The wrist joints of a robot each turn in one crossed roller bearing. Its inner ring must be held on the output hub from behind. Distances run back from the ring's rear face.

- Bearing inner ring: 50 mm bore with a 0.5 mm chamfer, rear face 57 mm across; it may be up to 0.12 mm narrow.
- Hub: its end lies 1.2 mm in front of the datum, inside the bearing, with eight M2.5 threads on a 43 mm circle. A 26 mm boss continues back through the middle.
- Gear cup: 35.6 mm across, starts 4 mm behind the datum and turns with the hub.
- Fixed case round it: 59 mm bore.
- Load: 70 Nm of tilting at peak.
- It runs in gear grease. 30 a year.

Tilting asks for 4 × 70 / 0.050 = 5.6 kN of clamping on the ring, or 0.7 kN from each M2.5 screw. With a narrow ring the hub takes a share too, as shown below, so each screw must give 1.0 kN. That is about 295 MPa on its 3.39 mm² section, light work for class 12.9. Tightened to 0.7 N m, each gives about 1.4 kN.

The screws sit just 3.5 mm inside the bearing's bore, so the disc's rim is a short lever and 3 mm of 7075-T6 is enough. The rim is 55 mm across, which leaves a 1.7 mm wide land on the ring between the chamfers of both and still clears the case by 2 mm all round.

A 1 mm spigot of 49.9 mm centres the disc in the bearing. It stops 0.2 mm from the hub, more than the ring's 0.12 mm tolerance, so the screws always squeeze the ring first. But the disc dishes: 5.6 kN would carry the edge of its bore about 0.17 mm toward the hub, and the narrowest ring leaves only 0.08 mm. From about 2.6 kN on, the disc then leans on the hub as well, which takes 2.3 kN by the time the ring has its 5.6 kN. That makes 7.9 kN in all, or 1.0 kN from each screw. The 32 mm bore passes the hub's boss with 3 mm to spare, and the back face stays 1 mm off the gear cup. It is a plain turned part with eight drilled holes.

The part in build123d (millimetres):

```python
"""Clamp disc 14. z points forward, toward the joint's output; the bearing ring's rear face lies at z = -14."""

from collections import namedtuple
from math import cos, dist, radians, sin
from types import SimpleNamespace
from build123d import *

def polar(radius, angle, z=0.0):
    return radius * cos(radians(angle)), radius * sin(radians(angle)), z


class Pattern(namedtuple("Pattern", "circle count start")):
    """Holes evenly spaced on a pitch circle."""

    @property
    def angles(self):
        return [self.start + k * 360 / self.count for k in range(self.count)]

    def at(self, z=0.0):
        return [polar(self.circle / 2, angle, z) for angle in self.angles]


Steps = namedtuple("Steps", "front outside inside")
Grooves = namedtuple("Grooves", "root front width count pitch", defaults=(1, 0))
Thread = namedtuple("Thread", "pitch clear bore head key")
METRIC = {2: Thread(0.4, 2.4, 4.4, 3.8, 1.5), 2.5: Thread(0.45, 2.9, 5, 4.5, 2), 3: Thread(0.5, 3.4, 6, 5.5, 2.5), 4: Thread(0.7, 4.5, 7.5, 7, 3),
          5: Thread(0.8, 5.5, 9.5, 8.5, 4), 6: Thread(1, 6.6, 11, 10, 5), 8: Thread(1.25, 9, 15, 13, 6), 12: Thread(1.75, 13, 20, 18, 8)}
LEAD_IN = 0.5
SMALL_LEAD_IN = 0.3
WIDE_PLAY = 0.1             # taken off the spigot's diameter
CLAMP_GAP = 0.2
RATIO, EFFICIENCY = 100, 0.7
CROSSED_WIDTH, SEAL_LIP = 8, 1
HUB_SHOULDER, CASE_SPIGOT = 5, 7          # on the diameter: over that bearing's bore, and under its outside
O_RING_DEPTH = 1.2
O_RING_WIDTH = 2
DISC_RIM = 3
DISC_SPIGOT = 1
WINDING_GAP, MOTOR_WALL = 1, 2
PIN_SINK, PIN_SPARE = 0.2, 1          # a cup's pin lies so far under the screws' heads, and so far from the end of its hole
FLAT_DEPTH = 0.4
CAM_HUB = 5
TUBE_LIP = 1
BOARD_STANDOFF = 12
PLATE_THICK = 6
PLATE_PAD = 4
PCB = 1.6
ENCODER_GAP = 2
HOLDER_H = 12
SMALL_FRAME = dict(
    family="Small", outer=87, ring_length=19, hub_d=71, hub_face=9, hub_recess=(46, -6),
    hub_holes=Pattern(62, 6, 30), hub_thread=(4, 7.6), hub_run_out=1.6, spline_back=-40.5, split=-40.5, case_flange=87, collar=71,
    case_holes=Pattern(79, 2, 101), case_screw=(2.5, 8), case_sink=2.6,
    mount=-45, mount_holes=Pattern(79, 6, 30), mount_thread=8.6, mount_dowel=Pattern(79, 1, 41), body=70, mouth=60, full_stack=13, end_turns=6, fin_gaps=(-48, 7, 3, 8.5),
    bearing=(17, 26, 5), bearing_name="6803", shaft_seal=(23, 3), shaft_bore=13, shoulder=19, rotor_bore=25, nose=11.5,
    rear_spigot=2, rear_plate=5, rear_recess=(21.5, 12.5), rear_holes=Pattern(65, 3, 60), rear_screw=(2.5, 10), lead_radius=26.5,
    brake_holes=Pattern(41, 3, 0), head_standoff=25, tube_bore=8, tail_bearing=(10, 19, 5), tail_bearing_name="6800")


def module(**sizes):
    """The sizes of one joint module, with its stations along the axis."""
    s = SimpleNamespace(**sizes)
    s.tube = s.tail_bearing[0]
    s.hub_seal_back = s.seal_front - s.hub_seal[2]
    s.crossed_front = s.hub_seal_back - SEAL_LIP
    s.crossed_back = s.crossed_front - CROSSED_WIDTH
    s.ring_back = CLAMP_GAP - s.ring_length
    s.spigot_bore = s.crossed[1] - CASE_SPIGOT
    s.disc_front = s.crossed_back + DISC_SPIGOT
    s.hub_back = s.disc_front + CLAMP_GAP
    s.disc_back = s.crossed_back - DISC_RIM
    s.cup_front = s.spline_back + s.gear_length
    s.pin_end = s.cup_front - s.boss[1] + PIN_SINK
    s.pin_hole = s.pin_end + s.cup_pin[1] + PIN_SPARE - s.cup_front
    s.spline_front = s.spline_back + s.spline[1]
    s.spline_thread = s.spline_screw[1] - s.spline[1] + 0.5
    s.ledge = s.spline_front + s.spline_thread
    s.gland = s.spline[0] + 2 * O_RING_WIDTH
    s.cam_screw_z = s.nose - CAM_HUB / 2
    s.across_flats = s.bearing[0] - 1 - 2 * FLAT_DEPTH
    s.wall_front = s.spline_back - s.spline_screw[0] - 0.5
    s.shaft_seal_back = s.wall_front - s.shaft_seal[1]
    s.wall_back = s.shaft_seal_back - SEAL_LIP - s.bearing[2]
    s.lip_bore = s.shaft_seal[0] - 1.5
    s.stack_front = s.wall_back - WINDING_GAP - s.end_turns
    s.winding_back = s.stack_front - s.stack - s.end_turns
    s.housing_back = s.stack_front - s.full_stack - s.end_turns - WINDING_GAP - s.rear_spigot
    s.rear_bearing_back = s.housing_back + s.rear_spigot - s.bearing[2]
    s.flange_back = s.housing_back - s.rear_plate
    s.brake_back = s.flange_back - s.brake[1]
    s.plate_front = s.flange_back - s.head_standoff
    s.plate_back = s.plate_front - PLATE_THICK
    s.shaft_end = s.plate_front + PCB + ENCODER_GAP
    s.code_ring = s.plate_back - PCB - ENCODER_GAP
    s.board_front = s.plate_front - PLATE_PAD - BOARD_STANDOFF
    s.board_back = s.board_front - PCB
    s.tail = s.board_back - HOLDER_H
    s.tube_front = s.hub_recess[1] - TUBE_LIP
    s.tube_length = s.tube_front - s.tail
    s.o_ring = Grooves(s.crossed[1] - 2 * O_RING_DEPTH, s.crossed_back - 1.5, O_RING_WIDTH)
    s.fins = Grooves(s.stator + 2 * MOTOR_WALL, *s.fin_gaps)
    s.fins_back = s.fins.front - (s.fins.count - 1) * s.fins.pitch - s.fins.width
    s.rated = min(s.gear_torque, round(s.motor_torque * RATIO * EFFICIENCY))
    return s


SMALL = module(
    **SMALL_FRAME, output="Small", size=14, ring_holes=Pattern(79, 6, 30), ring_screw=(3, 20), ring_sink=5, seal_front=0, hub_seal=(55, 63, 5), crossed=(50, 66),
    rim_holes=Pattern(43, 8, 0), rim_screw=(2.5, 10), disc_bore=32, hub_flange=6.5, hub_relief=Grooves(50, 6, 10),
    ring_d=72, waist=58, case_bore=53, wall_recess=(19.5, 8),
    spline=(50, 6), spline_holes=Pattern(44, 6, 0), spline_screw=(3, 12), gear_length=23.5,
    cup=35.6, boss=(23, 2.4), cup_bore=11, cup_holes=Pattern(17, 6, 0), cup_screw=(4, 12, "slim"), cup_pins=Pattern(18.5, 2, 30), cup_pin=(3, 8),
    stator=50, stack=8, rotor=31, brake=(48, 12), brake_screw=(3, 18), brake_torque=0.35, motor_torque=0.27, gear_torque=10, peak=36, speed=180)
DOWN = (Align.CENTER, Align.CENTER, Align.MAX)


def outlines(steps, lead_in=LEAD_IN, least=SMALL_LEAD_IN):
    """Outside and inside of a turned piece as (radius, z) from front to back, each open edge chamfered."""
    sides = []
    for rows in (steps.outside, steps.inside):
        starts = [steps.front] + [z for _, z in rows]
        sides.append([p for (d, end), start in zip(rows, starts) for p in ((d / 2, start), (d / 2, end))])
    loop, broken = sides[0] + sides[1][::-1], ([], [])
    corners = [(loop[k - 1], b, loop[(k + 1) % len(loop)]) for k, b in enumerate(loop)]
    convex = {b for a, b, c in corners if (b[0] - a[0]) * (c[1] - b[1]) < (b[1] - a[1]) * (c[0] - b[0])}
    for k, (a, b, c) in enumerate(corners):
        size = min(lead_in, max(least, round(0.3 * min(dist(a, b), dist(b, c)), 1)))
        fits = size and b in convex and all(dist(b, p) > size * (1 + (p in convex)) + 0.09 for p in (a, c))
        ends = [tuple(v + (w - v) * size / dist(b, p) for v, w in zip(b, p)) for p in (a, c)]
        broken[k >= len(sides[0])].extend(ends if fits else [b])
    return broken[0], broken[1][::-1]


def half_section(points):
    with BuildSketch(Plane.XZ) as section:
        with BuildLine():
            Polyline(*points, close=True)
        make_face()
    return section.sketch


def turn(steps, lead_in=LEAD_IN):
    outside, inside = outlines(steps, lead_in)
    revolve(half_section(outside + inside[::-1]), Axis.Z)


def drill(places, d, depth):
    with Locations(*places):
        Cylinder(d / 2, depth, align=DOWN, mode=Mode.SUBTRACT)


def disc_steps(s):
    return Steps(s.disc_front, [(s.crossed[0] - WIDE_PLAY, s.crossed_back), (s.crossed[0] + HUB_SHOULDER, s.disc_back)], [(s.disc_bore, s.disc_back)])


s = SMALL

with BuildPart() as part:
    turn(disc_steps(s), SMALL_LEAD_IN)
    drill(s.rim_holes.at(s.disc_front), METRIC[s.rim_screw[0]].clear, s.disc_front - s.disc_back)

result = part.part
```
